This pawl of a ratcheting wrench locks a toothed wheel one way and clicks over it the other. It swings on a 5.4 mm pin between plates 4 mm apart; from the pin's axis, with the wheel towards -x, the tooth gap is a 76 degree corner at (-7.7, -3.1) rounded to 0.6 mm, its driving face at -52 degrees and its ramp at +24 degrees to x, and the tooth pushes with 2.42 kN at 38 degrees to x through (-7.0, -4.0), once with double that. A strip spring presses with about 2.5 N at (-2.6, -5.1), at 212 degrees, and must stay seated in a 1 m drop; the teeth lift the pawl by 11 degrees, a fixed face at y = 3.3, beyond x = 7.4, must stop it at 15, and the spring's far leg stands at x = 10.3. It runs greased but unsealed; 40,000 are needed a year.

Loaded as a short strut, the pawl is 42CrMo4, fine-blanked, hardened to 50 HRC and ground to 3.8 mm, which leaves 0.2 mm of float between the plates.

The nose fills the tooth gap, flat on flat, with the same 0.6 mm radius. The thrust passes 1.2 mm from the pin's axis on the wheel's side, so load pulls the nose in and the spring carries none of it.

The reamed 5.5 mm bore runs on the pin at 2,420 / (5.4 × 3.8) = 118 MPa. A boss of 4.3 mm radius leaves 1.55 mm of metal round it.

Below the boss, a 30 degree notch with a 0.5 mm root takes the spring's tip. Its lower side is a lip that hooks over the tip and should keep it in when the tool is dropped. Opposite the nose, a rounded tail reaches 9.3 mm from the pin. It clears the spring's far leg by 1 mm and meets the fixed face at 15 degrees of lift.

The part in CadQuery (millimetres):

```python
"""Pawl. A strut from tooth to pin, with a lipped notch for the spring and a tail for the stop."""

from math import cos, radians, sin
import cadquery as cq

GAP = 4  # between the plates
PAWL_BORE = 5.5
END_FLOAT = 0.2
FLANGE_T = GAP - END_FLOAT  # also the pawl's thickness
GAP_ANGLE = 76
BOSS_R = 4.3
NOSE, NOSE_W, NOSE_R = cq.Vector(-7.7, -3.1), 3.8, 0.6  # the corner that fills a tooth gap; its radius is the teeth's root radius too
NOSE_ANGLE = 38  # the tooth's thrust passes on the wheel's side of the pivot and holds the nose in
BACK_ANGLE, BELLY_ANGLE, TAIL_ANGLE = -90, -70, 67  # where three straight sides touch the boss
SEAT_SETBACK, SEAT_ANGLE, SEAT_R = 4, 30, 0.5  # notch for the spring
LIP_LENGTH, LIP_R = 6, 0.6  # the lip hooks over the spring's tip and keeps it in when the wrench is dropped
CORNER_R, TAIL_R = 1, 1.4  # the pawl's other corners, and its tail


def polar(length, angle):
    return cq.Vector(length * cos(radians(angle)), length * sin(radians(angle)))


def boss_corner(first, second):
    """Where two sides that touch the pawl's boss at these angles meet."""
    return polar(BOSS_R / cos(radians(second - first) / 2), (first + second) / 2)


FACE_ANGLE = NOSE_ANGLE - 90
RAMP_ANGLE = FACE_ANGLE + GAP_ANGLE
SEAT = polar(BOSS_R, BACK_ANGLE) + polar(SEAT_SETBACK, BACK_ANGLE - 90)
LIP_ANGLE = BACK_ANGLE + 90 - SEAT_ANGLE

corners = [
    (NOSE, NOSE_R),
    (NOSE + polar(NOSE_W, FACE_ANGLE), CORNER_R),
    (SEAT + polar(LIP_LENGTH, LIP_ANGLE), LIP_R),
    (SEAT, SEAT_R),
    (boss_corner(BACK_ANGLE, BELLY_ANGLE), BOSS_R),
    (boss_corner(BELLY_ANGLE, TAIL_ANGLE), TAIL_R),
    (boss_corner(TAIL_ANGLE, 180), BOSS_R),
    (NOSE + polar((-BOSS_R - NOSE.x) / cos(radians(RAMP_ANGLE)), RAMP_ANGLE), CORNER_R),
]
pawl = (
    cq.Workplane("XY")
    .polyline([point.toTuple() for point, _ in corners])
    .close()
    .extrude(FLANGE_T / 2, both=True)
)
for point, radius in corners:
    pawl = pawl.edges("|Z").edges(cq.selectors.NearestToPointSelector(point.toTuple())).fillet(radius)

result = pawl.faces(">Z").workplane(origin=(0, 0, 0)).hole(PAWL_BORE)
```
